A backup battery of 58 x 26 x 19 mm and 58 g sits in a low pocket inside a window cleaning robot, and something has to hold it down. Seen from the battery's centre, two pillars with 2.3 mm pilot holes stand 20 mm to either side, across its short direction, and their tops are 1.4 mm above the battery. A foam pad of 44 x 22 mm, 2 mm thick, goes between. If the safety rope catches a fall, the robot is stopped by 700 N on its 1.3 kg; taken at worst as straight out of the pocket, that throws the battery with about 31 N. The pack is a soft pouch type and mustn't be dented. 50,000 a year.

A soft pouch wants its load spread, while the pillars only offer two points. The clamp is therefore a cross: a bar from pillar to pillar, with a 40 x 18 mm plate in the middle that covers most of the foam. It rests on the pillar tops, so the foam is always squeezed from 2 to 1.4 mm, however hard the screws are driven.

The bar is 9 mm wide and 49 mm long over its round ends, with 3.3 mm holes 40 mm apart. Everything is 2.6 mm thick. The weakest place is where the bar leaves the plate, 11 mm from a screw: 15.5 N x 11 mm / 10.1 mm³ = 17 MPa, less than half of what ABS bears.

One flat thickness with 1° of draft is a simple injection moulding without slides. The plate's corners are rounded by 3 mm.

The model, in CadQuery:

```python
"""Battery clamp. Its underside lies at z = 0, on the pillar tops, 10.9 mm above the battery's centre; x runs from pillar to pillar."""

import cadquery as cq

CLEAR = 3.3
CLAMP_T = 2.6
BATTERY_CLAMP_SPAN = 40


def clamp_bar(span, width):
    ends = [(span / 2, 0), (-span / 2, 0)]
    return (
        cq.Workplane("XY")
        .slot2D(span + width, width)
        .extrude(CLAMP_T, taper=1)
        .faces(">Z")
        .workplane(origin=(0, 0, 0))
        .pushPoints(ends)
        .hole(CLEAR)
    )


plate = (
    cq.Workplane("XY")
    .placeSketch(cq.Sketch().rect(18, 40).vertices().fillet(3))
    .extrude(CLAMP_T, taper=1)
)

clamp = clamp_bar(BATTERY_CLAMP_SPAN, 9).union(plate)

result = clamp
```
